This part closes the front of a small hollow-shaft stepper motor, carries its front bearing and is the face by which the motor is mounted. Distances run forward from the stator's front face.

- Stator: 20 mm square, bore 11.6 mm. The rotor's air gap is only 0.05 mm, so the bearing must run true to that bore.
- Bearing: 10 mm outside, from -0.3 to 3.7, free to slide. A 9.8 mm wave washer in front of it needs 1.8 mm of length and pushes with 7.4 N.
- Coil ends: up to 2.05 mm high, between 12.8 and 17.1 mm across the flats of an octagon.
- Four M2 tie screws on a 16 mm square end at 2.5.
- Machine pad: at 5, with a 15 mm locating hole and four M2 screws on the same square.
- A 5 mm shaft passes through; a turning holder starts at 7.
- 40 N along the axis, 7.2 W of heat to the pad, indoors.
- 3,000 a year.

The air gap governs this part. An 11.595 mm spigot, 0.8 mm long, centres it in the stator bore, and the 10.01 mm bearing seat is turned in the same chucking.

At 3,000 a year the square body and octagonal coil recess are die-cast in A380, which also carries the heat to the pad. Casting asks 1° draft outside and 3° in the recess. The recess is 2.4 mm deep, 0.35 mm more than the coil ends need.

The seat runs on to 5.5 mm, which leaves the washer its 1.8 mm and a 1 mm floor to push on. The 15 mm pilot stands 1.5 mm high, so it ends 0.5 mm short of the turning holder. A 7.5 mm hole clears the shaft.

The four M2 holes go right through the 5 mm body. Tie screws use the rear 2.5 mm and mounting screws the front 2.5 mm. The mounting face stays free of paint for heat and squareness.

CAD program (CadQuery, mm):

```python
"""Front cap."""

from math import cos, radians, tan
import cadquery as cq

BREAK = 0.2
LEAD_IN = 0.3
CLOSE = 0.01  # a ground shaft or ring that slides
DRAFT_OUT, DRAFT_IN = 1, 3  # of the die-cast body, in degrees
FRAME, FRAME_R = 20, 1
FRONT_CAP_L = 5
HOLE_PITCH = 16
TIE_D = 2
MOUNT_SINK = 2.2
PILOT_D, PILOT_H = 15, 1.5
RECESS_AF, RECESS_R, CAST_R = 17.6, 1, 0.5  # octagonal room for the coil ends
FRONT_RECESS = 2.4
CAP_HUB_D, CAP_SPIGOT_H, CAP_HOLE = 12.2, 0.8, 7.5
CAP_FLOOR = 1  # in front of the bearing; the wave washer pushes on it
STATOR_BORE = 11.6
SPIGOT_PLAY = 0.005  # the cap centres the rotor in its air gap by this fit
CAP_SPIGOT_D = STATOR_BORE - SPIGOT_PLAY
POLES = 8
BEARING_D = 10
BEARING_SEAT = BEARING_D + CLOSE  # G6


def octagon(across_flats, corner):
    radius = across_flats / 2 / cos(radians(180 / POLES))
    return cq.Sketch().regularPolygon(radius, POLES, 180 / POLES).vertices().fillet(corner)


def cap_shell(length, recess):
    """The cap's body as cast: the square, and the room for the coil ends round the hub. z = 0 lies on the stator."""
    square = cq.Sketch().rect(FRAME, FRAME).vertices().fillet(FRAME_R)
    room = cq.Workplane().placeSketch(octagon(RECESS_AF, RECESS_R)).extrude(recess, taper=DRAFT_IN)
    hub = cq.Solid.makeCone(CAP_HUB_D / 2, CAP_HUB_D / 2 + recess * tan(radians(DRAFT_IN)), recess)
    return (
        cq.Workplane()
        .placeSketch(square)
        .extrude(length, taper=DRAFT_OUT)
        .cut(room)
        .union(cq.Workplane(obj=hub))
        .edges(cq.selectors.BoxSelector((-FRAME, -FRAME, recess - 0.01), (FRAME, FRAME, recess + 0.01)))
        .fillet(CAST_R)
    )


def with_bearing_seat(shell, height):
    """A cap with its spigot for the stator's bore and its bearing seat, which run true to each other."""
    spigot = (
        cq.Workplane()
        .circle(CAP_SPIGOT_D / 2)
        .extrude(-CAP_SPIGOT_H)
        .faces("<Z")
        .edges()
        .chamfer(BREAK)
    )
    return (
        shell.union(spigot)
        .copyWorkplane(cq.Workplane("XY", origin=(0, 0, -CAP_SPIGOT_H)))
        .circle(BEARING_SEAT / 2)
        .cutBlind(CAP_SPIGOT_H + height - CAP_FLOOR)
        .circle(CAP_HOLE / 2)
        .cutThruAll()
        .faces("<Z")
        .edges(cq.selectors.RadiusNthSelector(0))
        .chamfer(LEAD_IN)
    )


front = cq.Workplane("XY", origin=(0, 0, FRONT_CAP_L))
pilot = front.circle(PILOT_D / 2).extrude(PILOT_H).faces(">Z").edges().chamfer(BREAK)

cap = (
    cap_shell(FRONT_CAP_L, FRONT_RECESS)
    .union(pilot)
    .copyWorkplane(cq.Workplane("XY", origin=(0, 0, FRONT_CAP_L)))
    .rarray(HOLE_PITCH, HOLE_PITCH, 2, 2)
    .cskHole(TIE_D, MOUNT_SINK, 90)
)

result = with_bearing_seat(cap, FRONT_CAP_L + PILOT_H)
```
